A quadcopter's arm joins one motor to the frame and leads the motor's three 1.8 mm wires inward, protected from knocks. Measured inward from the motor's axis, two vertical M3 screws at 86 and 104 mm clamp it between plates 12 mm apart whose edge lies at 79 mm, with a bonded plug inside taking their squeeze; a motor mount, 18 mm wide and made to suit the arm, enters 15 mm from a shoulder at 36 mm and is held by M3 screws from both sides at 44 mm, and the wires must come out on top between mount and plates. A hard landing pushes up with 35 N on the motor's axis, the aircraft flies indoors, and 200 arms are needed a year.

Stiffness for little mass, with room for wires, points to a closed tube: 18 x 12 mm outside to match mount and plates, with a 1 mm wall. It is 6061-T6 stock, sawn to 74 mm, drilled and anodised, so it needs no tooling.

The highest stress is at the outer root screw. There 35 N x 86 mm = 3,010 N mm, and the section less its 3.2 mm holes has about 173 mm³: 17 MPa, against a yield of 275.

The wires leave through a 7 mm hole in the top wall only, 68 mm from the motor. That is clear of the mount's end at 51 mm and the plates' edge at 79 mm, and takes a rubber grommet with a 5 mm bore; the three wires bundled need 3.9 mm. The lever is shorter here, so the hole leaves the tube no weaker than at the root screw. One cross hole of 3.2 mm serves the mount's two screws.

The model, in CadQuery:

```python
"""Arm."""

import cadquery as cq

M3_CLEAR = 3.2
ARM_W = 18
ARM_H = 12
ARM_WALL = 1
ARM_ROOT, ARM_TIP = -110, -36
ROOT_BOLTS = (-104, -86)
WIRE_HOLE_U = -68
WIRE_HOLE_D = 7
ARM_SCREW_U = -44

arm = (
    cq.Workplane("YZ", origin=(ARM_ROOT, 0, 0))
    .rect(ARM_W, ARM_H)
    .extrude(ARM_TIP - ARM_ROOT)
    .edges("|X")
    .fillet(ARM_WALL)
)
bore = (
    cq.Workplane("YZ", origin=(ARM_ROOT, 0, 0))
    .rect(ARM_W - 2 * ARM_WALL, ARM_H - 2 * ARM_WALL)
    .extrude(ARM_TIP - ARM_ROOT)
)
root_bolts = (
    cq.Workplane("XY")
    .pushPoints([(u, 0) for u in ROOT_BOLTS])
    .circle(M3_CLEAR / 2)
    .extrude(ARM_H, both=True)
)
wire_hole = (
    cq.Workplane("XY")
    .center(WIRE_HOLE_U, 0)
    .circle(WIRE_HOLE_D / 2)
    .extrude(ARM_H)
)
arm_screw = (
    cq.Workplane("XZ")
    .center(ARM_SCREW_U, 0)
    .circle(M3_CLEAR / 2)
    .extrude(ARM_W, both=True)
)

result = arm.cut(bore).cut(root_bolts).cut(wire_hole).cut(arm_screw)
```
